Three covers meet at the side of a mobile robot's base: a skirt below, a metal band and a deck above. This part holds them to the chassis plate. Datum: the plate's top edge; x outward, z up, y along the edge.

- Plate: 4.76 mm thick, M4 thread at x = −21, y = 0.
- Band: inner face at x = 15.1, z −18 to 80; one screw at y = 0, z = 50.
- Skirt: 2.9 mm thick, leans in 3° downward, inner face at x = 12.7 where z = −45; two screws there at y = ±10. Its top is at z = −19.
- Deck: lifts off upward; its rim, inner face at x = 13.8, z = 80, must be centred, not screwed.
- Cover screws are 3.5 × 13 thread-forming.
- Hidden, indoors; 120 a year.

Three faces at different depths and angles, plus a foot, make an awkward part to bend or mill. Printed in PA12 powder it is one piece, and thread-forming screws hold directly in it. Nobody sees it, so it stays unpainted.

The side view is a profile 36 mm wide. A 6 mm foot reaches 34 mm in over the plate and takes one M4 screw. Outside the edge, with 1 mm of play, the post hangs down to z = −55 and rises to z = 88.

Its outer side follows the covers: leaning 3° behind the skirt, then upright at x = 15.1 behind the band. From 1 mm below the band's top a peg starts at x = 13 and tapers to 11.5; at the deck's rim it stands 1 mm inside the deck. The deck finds its place as it is lowered.

The inner side slopes from the foot to the top, so above the plate the post is thickest at the foot, where a push on the covers bends it most. The screws' pilots are 2.8 mm.

The model, in CadQuery:

```python
"""Cover post. Stands on the chassis plate's edge, x = 0; skirt and band screw to it, and it centres the deck."""

import math
import cadquery as cq

SIDES = (1, -1)
CLEARANCE = {3: 3.4, 4: 4.5, 5: 5.5, 6: 6.6, 8: 9}
TAPPING_PILOT = 2.8

BASE_W = 522
SKIRT_Z = 28
BAND_Z = 232
DECK_Z = 330
SKIRT_H = BAND_Z - 1 - SKIRT_Z
DRAFT = 3
SKIRT_WALL = 2.9
SKIRT_SCREW_PITCH = 20
DECK_WALL = 3.2
BAND_T = 1.9
CHASSIS_TOP = 250
CHASSIS_X = 244
POST_W = 36
POST_FOOT = 34
POST_SCREW_Z = (205, 300)
PANEL_FOOT_T = 6
SKIRT_OUT = (math.cos(math.radians(DRAFT)), 0, -math.sin(math.radians(DRAFT)))


def skirt_x(z):
    return BASE_W / 2 - (SKIRT_Z + SKIRT_H - z) * math.tan(math.radians(DRAFT))


band, top = BASE_W / 2 - BAND_T - CHASSIS_X, DECK_Z - CHASSIS_TOP
skirt_z, low = POST_SCREW_Z[0] - CHASSIS_TOP, POST_SCREW_Z[0] - CHASSIS_TOP - 10
skirt = lambda z: skirt_x(CHASSIS_TOP + z) - CHASSIS_X - SKIRT_WALL
step, peg = BAND_Z - CHASSIS_TOP, BASE_W / 2 - DECK_WALL - 0.8 - CHASSIS_X
section = [(1, low), (skirt(low), low), (skirt(step), step), (band, step), (band, top - 1), (peg, top - 1), (peg - 1.5, top + 8), (1, top + 8),
           (-8, PANEL_FOOT_T), (-POST_FOOT, PANEL_FOOT_T), (-POST_FOOT, 0), (1, 0)]
post = (
    cq.Workplane("XZ")
    .polyline(section)
    .close()
    .extrude(POST_W / 2, both=True)
    .edges("|Y")
    .edges(cq.selectors.NearestToPointSelector((-8, 0, PANEL_FOOT_T)))
    .fillet(4)
)

for_skirt = (
    cq.Workplane(cq.Plane((skirt(skirt_z) + SKIRT_WALL, 0, skirt_z), (0, 1, 0), SKIRT_OUT))
    .pushPoints([(side * SKIRT_SCREW_PITCH / 2, 0) for side in SIDES])
    .circle(TAPPING_PILOT / 2)
    .extrude(-22)
)
for_band = (
    cq.Workplane("YZ", origin=(band, 0, POST_SCREW_Z[1] - CHASSIS_TOP))
    .circle(TAPPING_PILOT / 2)
    .extrude(-22)
)
post_hole = (
    cq.Workplane("XY", origin=(-POST_FOOT / 2 - 4, 0, PANEL_FOOT_T))
    .circle(CLEARANCE[4] / 2)
    .extrude(-PANEL_FOOT_T - 0.5)
)

result = post.cut(for_band).cut(for_skirt).cut(post_hole)
```
